A toy quadcopter needs a top that closes its body over a flight board switching 8.5 A and over wires that rise 11 mm above the seam. With the origin at the body's centre on the seam and x along each of four arms at 45° to the nose, the lower body's edge is 24.7 mm from the arm's middle at x 24.7, 16.6 at x 44 and 11.2 at x 82, where separate pod covers begin, with tongues that lap under the top from x 74; 1.4 mm screws come up from below at (40.5, 0), against a face at z 2.5, and at (77, ±7.2), through 3.35 mm wells in the covers with their floor at z 0.2. A 57 mm round cap sits on top at z 15.5, with screws at 21 mm left and right of the centre and 1.8 mm pegs at 21 mm front and rear. The craft weighs 144 g, must be kept light and is dropped from 1 m; yearly need 100,000.

The shape is an open X with a round deck, which suits a two-plate ABS moulding parted at the seam. Everything is drawn so that it leaves the mould along z. The 16 vents on the flanks, 5 × 1.3 mm, are cut straight down through the sloping skin and need no slides; they let out the board's heat.

Walls are 0.9 mm. Three 3.2 mm bosses hang in each arm, with pilots for the 1.4 mm screws. The inner one ends at z 2.5 and the outer pair at z 0.2, with lead-ins that find the covers' wells. A low rib crosses each arm at x 57.

The cap hides the deck, so I open it between a 3.8 mm wide cross and a narrow rim. That removes about 1,840 mm² of 0.9 mm wall, or 1.7 g. The cross still carries the cap's two screw holes and two peg holes.

The part in CadQuery (millimetres):

```python
"""Upper shell. The nose points along +x; each arm is drawn along +x and then turned to its place."""

import math
import cadquery as cq

WALL = 0.9
DRAFT = 0.6  # degrees, on bosses, ribs and cored holes
PLAY = 0.1
ARM_ROWS = [(9, 52, 15, 13.5), (14, 41, 15, 13.5), (19, 32, 15, 13.5), (24.7, 24.7, 14.9, 13.5), (30, 21.2, 14.6, 13.3),
            (36, 18.8, 14.2, 12.9), (44, 16.6, 13.5, 12.2), (54, 14.6, 12.6, 11.2), (66, 12.8, 11.5, 10.1),
            (80, 11.3, 10.2, 9.1), (94, 10.4, 9, 8.5), (106, 10.2, 8.3, 8.4)]
FULLNESS = {1: 0.7, -1: 1.25}  # a ridged back and a full belly
COVER_SEAM = 82
RIB, RIB_HEIGHT = 0.9, 2.2
UPPER_RIB = 57
TONGUE_EAR = 1.2
VENT_START, VENT_STEP, VENT_COUNT, VENT_SIZE = (13, 33.8), (3, 1.7), 4, (5, 1.3)
PILOT = 1.1
CLEARANCE = 1.6
BOSS = 3.2
ROOT_SCREW, ROOT_JOINT = (40.5, 0), 2.5
ARM_SCREW, ARM_JOINT = (77, 7.2), -1
CAP_R = 28.5
DECK_Z = 15.5
CAP_SCREW_R, CAP_PEG = 21, 1.8
DECK_WINDOW_R, DECK_SPOKE = (3, 26.6), 3.8
QUADRANTS = [(1, 1), (1, -1), (-1, -1), (-1, 1)]


def tan(degrees):
    return math.tan(math.radians(degrees))


def both(x, y):
    return [(x, y), (x, -y)]


def post(at, root, tip, d, draft=DRAFT):
    """A boss or a cored hole along z, d across at its tip and wider toward its root."""
    way = 1 if tip > root else -1
    height = abs(tip - root)
    return cq.Workplane(obj=cq.Solid.makeCone(d / 2 + height * tan(draft), d / 2, height,
                                              cq.Vector(at[0], at[1], root), cq.Vector(0, 0, way)))


def dowel(at, root, tip, d, lead=0.3):
    """A post with a lead-in at its tip."""
    shoulder = tip - math.copysign(lead, tip - root)
    return post(at, root, shoulder, d).union(post(at, shoulder, tip, d - 2 * lead, 45))


def rib(at, root, tip, length, thick=RIB):
    """A drafted rib along z, with its length along y."""
    grow = 2 * abs(tip - root) * tan(DRAFT)
    return (
        cq.Workplane("XY", origin=(at[0], at[1], tip))
        .rect(thick, length)
        .workplane(offset=root - tip)
        .rect(thick + grow, length + grow)
        .loft(ruled=True)
    )


def four_arms(sector):
    """One arm's sector repeated round the centre."""
    return (
        sector.rotate((0, 0, 0), (0, 0, 1), 45)
        .mirror("XZ", union=True)
        .mirror("YZ", union=True)
    )


def arm_row(x):
    """Half width, rise, drop and the outline's slope at x along the arm."""
    a, b = next((a, b) for a, b in zip(ARM_ROWS, ARM_ROWS[1:]) if x <= b[0])
    t = (x - a[0]) / (b[0] - a[0])
    return *(p + t * (q - p) for p, q in zip(a[1:], b[1:])), (b[1] - a[1]) / (b[0] - a[0])


def arm_section(x, side, inset):
    """The arm's upper (1) or lower (-1) section, inset from the skin; it starts just past the seam."""
    half, rise, drop, _ = arm_row(x)
    slope = (arm_row(max(x - 2, ARM_ROWS[0][0]))[3] + arm_row(min(x + 2, ARM_ROWS[-1][0]))[3]) / 2
    past, full = 0.3 + 0.3 * inset, FULLNESS[side]
    half, high = half - inset * math.hypot(1, slope), (rise if side > 0 else drop) - 1.02 * inset + past
    points = [(half, 0), (0.97 * half, full * high), (0, (8 - 4 * full) / 3 * high), (-0.97 * half, full * high), (-half, 0)]
    return (
        cq.Workplane("YZ", origin=(x, 0, 0))
        .bezier([(y, side * (z - past)) for y, z in points])
        .close()
    )


def arm_body(side, inset=0.0):
    """Half an arm, lofted and mitred to its quarter of the X."""
    reach = ARM_ROWS[-1][0] + 4
    quarter = (
        cq.Workplane("XY")
        .polyline([(0, 0), (reach, -reach), (reach, reach)])
        .close()
        .extrude(2 * DECK_Z, both=True)
    )
    loft = cq.Solid.makeLoft([arm_section(row[0], side, inset).val() for row in ARM_ROWS])
    return cq.Workplane(obj=loft).intersect(quarter)


def arm_rib(x, side):
    """A low rib that follows the inside of the arm."""
    return (
        arm_section(x, side, WALL / 2).extrude(RIB, both=True)
        .cut(arm_section(x, side, WALL + RIB_HEIGHT).extrude(RIB, both=True))
        .intersect(rib((x, 0), side * DECK_Z, side * 2, 50))
    )


def drum_body(inset=0.0):
    """The round seat of the cap, from just below the seam."""
    return post((0, 0), -1, DECK_Z - inset, 2 * (CAP_R - inset), 1).rotate((0, 0, 0), (0, 0, 1), 20)


def make_upper_shell():
    bosses = post(ROOT_SCREW, DECK_Z, ROOT_JOINT, BOSS)
    for at in both(*ARM_SCREW):
        bosses = bosses.union(dowel(at, DECK_Z, ARM_JOINT + TONGUE_EAR, BOSS))
    tongue = cq.Workplane("XY").box(COVER_SEAM, 20, 4, centered=(False, True, True))
    bosses = bosses.intersect(arm_body(1, WALL / 2).union(tongue))
    for at, joint in [(ROOT_SCREW, ROOT_JOINT), *[(at, ARM_JOINT) for at in both(*ARM_SCREW)]]:
        bosses = bosses.cut(post(at, joint, joint + 6, PILOT - 0.1))

    # the skin above the seam, as far as the arms' covers
    bounds = (
        cq.Workplane("XY")
        .box(2 * COVER_SEAM, 2 * COVER_SEAM, 2 * DECK_Z, centered=(True, True, False))
        .rotate((0, 0, 0), (0, 0, 1), 45)
    )
    skin = four_arms(arm_body(1)).union(drum_body()).intersect(bounds)
    room = four_arms(arm_body(1, WALL)).union(drum_body(WALL))
    shell = (
        skin.cut(room)
        .union(four_arms(bosses))
        .union(four_arms(arm_rib(UPPER_RIB, 1)))
    )

    # windows and the cap's holes
    deck = (
        cq.Sketch()
        .circle(DECK_WINDOW_R[1])
        .circle(DECK_WINDOW_R[0], mode="s")
        .rect(2 * CAP_R, DECK_SPOKE, mode="s")
        .rect(DECK_SPOKE, 2 * CAP_R, mode="s")
        .push(both(0, CAP_SCREW_R))
        .circle(CLEARANCE / 2)
        .reset()
        .push([(CAP_SCREW_R, 0), (-CAP_SCREW_R, 0)])
        .circle(CAP_PEG / 2 + PLAY)
        .reset()
    )
    windows = cq.Workplane("XY", origin=(0, 0, DECK_Z)).placeSketch(deck).extrude(-2 * WALL)

    # vents on both flanks
    vents = (
        cq.Workplane("XY")
        .pushPoints([(sx * (VENT_START[0] + k * VENT_STEP[0]), sy * (VENT_START[1] + k * VENT_STEP[1]))
                     for sx, sy in QUADRANTS for k in range(VENT_COUNT)])
        .slot2D(*VENT_SIZE, 90)
        .extrude(DECK_Z)
    )
    return shell.cut(windows).cut(vents)


result = make_upper_shell()
```
